A plastic spindle with a welding-wire spool on it needs a fixed axle to turn on, on the side of a robot. Distances run outward from the face of the 5 mm steel stand that carries it. A 2 mm plastic guard lies on that face and must be clamped by the axle. Three M6 × 12 screws come from behind on a 46 mm circle.

The spindle has a 20 mm bore from 9.5 to 82 mm and a 62 mm recess behind it. A friction lining, 36 mm across and 1.5 mm thick, runs between axle and spindle at 8 mm. On the floor of a 29 mm recess in the spindle's outer end, at 82 mm, lie a 2 mm brake washer that must not turn, a spring 20 mm long under 104 N, a 2 mm washer and an M10 lock nut 11.4 mm high. A cap closes the space at 133 mm.

A full spool pulls down with 200 N at 64.5 mm. Make 400 a year.

Everything here is round about one line, so I turn it in one piece from C45 and blacken it.

The foot is 60 mm across and 6 mm thick. It clamps the guard, is tapped right through for the three screws, and its front face is the brake's fixed side. The barrel is 19.8 mm, a loose running fit in the spindle. At its root the spool gives 200 N × 56.5 mm = 11.3 N m, or 15 MPa, so fit sets the diameter, not strength.

The barrel stops at 80 mm, 2 mm short of the brake washer. The spring therefore always presses on the spindle and never on the axle's shoulder, also when the lining wears. An M10 stud runs on to 120 mm, threaded over its last 24 mm. A flat 4 mm from the axis keys the washer, so the turning spool cannot work the nut loose.

The part in build123d (millimetres):

```python
"""Spool axle. Carries the spindle; the flat on its stud keys the brake washer."""

import math
from typing import NamedTuple
from build123d import *

CUT = Mode.SUBTRACT
METRIC = {3: (0.5, 3.4, 5.5, 2.5), 4: (0.7, 4.5, 7, 3), 5: (0.8, 5.5, 8.5, 4), 6: (1, 6.6, 10, 5),
          8: (1.25, 9, 13, 6), 10: (1.5, 11, 16, 8), 12: (1.75, 13.5, 18, 10)}


def level(z, x=0, y=0, way=1):
    return Plane((x, y, z), x_dir=(1, 0, 0), z_dir=(0, 0, way))


def point(frame, x=0, y=0, z=0):
    return [round(c, 3) for c in (frame * Pos(x, y, z)).position]


def polar(r, angle):
    return r * math.cos(math.radians(angle)), r * math.sin(math.radians(angle))


def ring(d, angles, first=0):
    """Spots on a bolt circle: so many evenly spaced from the first angle, or at the listed angles."""
    if isinstance(angles, int):
        angles = [360 * k / angles for k in range(angles)]
    return [polar(d / 2, first + a) for a in angles]


def contour(points):
    """A closed outline through (u, v), or (u, v, radius) where the corner is rounded."""
    spots, runs = [Vector(*p[:2]) for p in points], []
    for k, p in enumerate(points):
        here = spots[k]
        if len(p) == 2:
            runs.append([here])
            continue
        back, on = (spots[k - 1] - here).normalized(), (spots[(k + 1) % len(spots)] - here).normalized()
        half = math.radians(back.get_angle(on)) / 2
        crown = here + (back + on).normalized() * (p[2] / math.sin(half) - p[2])
        runs.append([here + back * p[2] / math.tan(half), crown, here + on * p[2] / math.tan(half)])
    return joined(runs)


def joined(runs):
    """A face bounded by corners and three-point arcs, with straight lines between them."""
    edges = []
    for run, following in zip(runs, runs[1:] + runs[:1]):
        if len(run) == 3:
            edges.append(Edge.make_three_point_arc(*run))
        if (following[0] - run[-1]).length > 1e-6:
            edges.append(Edge.make_line(run[-1], following[0]))
    face = Face(Wire(edges))
    return face if face.normal_at().Z > 0 else -face


def raised(face, plane, height, mode=Mode.ADD, taper=0):
    """Extrudes an outline from a plane, with draft if asked; a negative height goes behind it."""
    if not taper:
        return extrude(plane * face, abs(height), plane.z_dir * math.copysign(1, height), mode=mode)
    solid = Solid.extrude_taper(face, (0, 0, abs(height)), taper)
    return add(plane * (solid if height > 0 else solid.mirror(Plane.XY)), mode=mode)


def turned(points, plane=Plane.XY, mode=Mode.ADD):
    """Revolves a profile of (radius, height) about the plane's normal."""
    return revolve(plane.location * (Plane.XZ * contour(points)), Axis(plane.origin, plane.z_dir), mode=mode)


class Bolts(NamedTuple):
    """A screwed joint: a place for each screw on the joint face, looking toward its head; thread, length and grip."""
    places: list
    m: int
    length: float
    grip: float

    @property
    def tapped(self):
        return math.ceil(self.length - self.grip + 2 * METRIC[self.m][0])

    @property
    def drilled(self):
        return math.ceil(self.tapped + 2.5 * METRIC[self.m][0])

    def within(self, frame):
        """The same joint in the coordinates of a piece that stands at frame."""
        return self._replace(places=[frame.inverse() * p for p in self.places])

    def offset(self, height):
        return self._replace(places=[p * Pos(0, 0, height) for p in self.places])

    def heads(self, link=Location()):
        return [link * p * Pos(0, 0, self.grip) for p in self.places]

    def threads(self, depth=None):
        return [{"male": False, "d": self.m, "pitch": METRIC[self.m][0], "from": point(p), "to": point(p, z=-(depth or self.tapped))} for p in self.places]


def bolts(face, spots, m, length, grip, way=1):
    """Screws at spots of a face; with way -1 their heads lie behind it."""
    return Bolts([face.location * Pos(u, v) * Rot(90 - 90 * way, 0, 0) for u, v in spots], m, length, grip)


def holes(points, places):
    hole = Solid.revolve(Plane.XZ * contour(points), 360, Axis.Z)
    add([place * hole for place in places], mode=CUT)


def tap(joint, through=0):
    """Tapped holes under a joint: blind, with the drill's point, or through a wall."""
    r, core = joint.m / 2, (joint.m - METRIC[joint.m][0]) / 2
    blind = [(r, -joint.tapped), (core, -joint.tapped), (core, -joint.drilled), (0, -joint.drilled - core * math.tan(math.radians(20)))]
    holes([(0, 0), (r, 0), *([(r, -through), (0, -through)] if through else blind)], joint.places)


STAND_T = 5
GUARD_T = 2
SPINDLE_BORE = 20
AXLE_FOOT, AXLE_PLAY, AXLE_END, AXLE_STUD, AXLE_FLAT = (60, 6), 0.2, 80, (10, 1.5, 40), 4  # stud: thread, pitch, length
SPINDLE_BOLTS = bolts(level(GUARD_T), ring(46, 3, 90), 6, 12, STAND_T + GUARD_T, -1)  # 5 N m, as they clamp the guard
BREAK = 0.5  # chamfer on turned edges


def stepped(outside, inside):
    """The profile of a turned piece from its outer and inner steps (d, from, to), with the ends chamfered."""
    def side(steps, way):
        points = [(d / 2, z) for d, z0, z1 in steps for z in (z0, z1)]
        (r0, z0), (r1, z1) = points[0], points[-1]
        return [(r0 - way * BREAK, z0), (r0, z0 + BREAK), *points[1:-1], (r1, z1 - BREAK), (r1 - way * BREAK, z1)]
    return side(outside, 1) + (side(inside, -1) if inside else [(0, outside[0][1]), (0, outside[-1][2])])[::-1]


def flat(at, z0, z1):
    """Mills a flat on a shaft's +x side."""
    raised(contour([(at + 20, 20), (at, 20), (at, -20), (at + 20, -20)]), level(z0), z1 - z0, CUT)


LINING_Z = GUARD_T + AXLE_FOOT[1]
AXLE_TIP = AXLE_END + AXLE_STUD[2]
AXLE_STEPS = [(AXLE_FOOT[0], GUARD_T, LINING_Z), (SPINDLE_BORE - AXLE_PLAY, LINING_Z, AXLE_END), (AXLE_STUD[0], AXLE_END, AXLE_TIP)]

with BuildPart() as axle:
    turned(stepped(AXLE_STEPS, []))
    flat(AXLE_FLAT, AXLE_END, AXLE_TIP)
    tap(SPINDLE_BOLTS, through=AXLE_FOOT[1])

result = axle.part
```
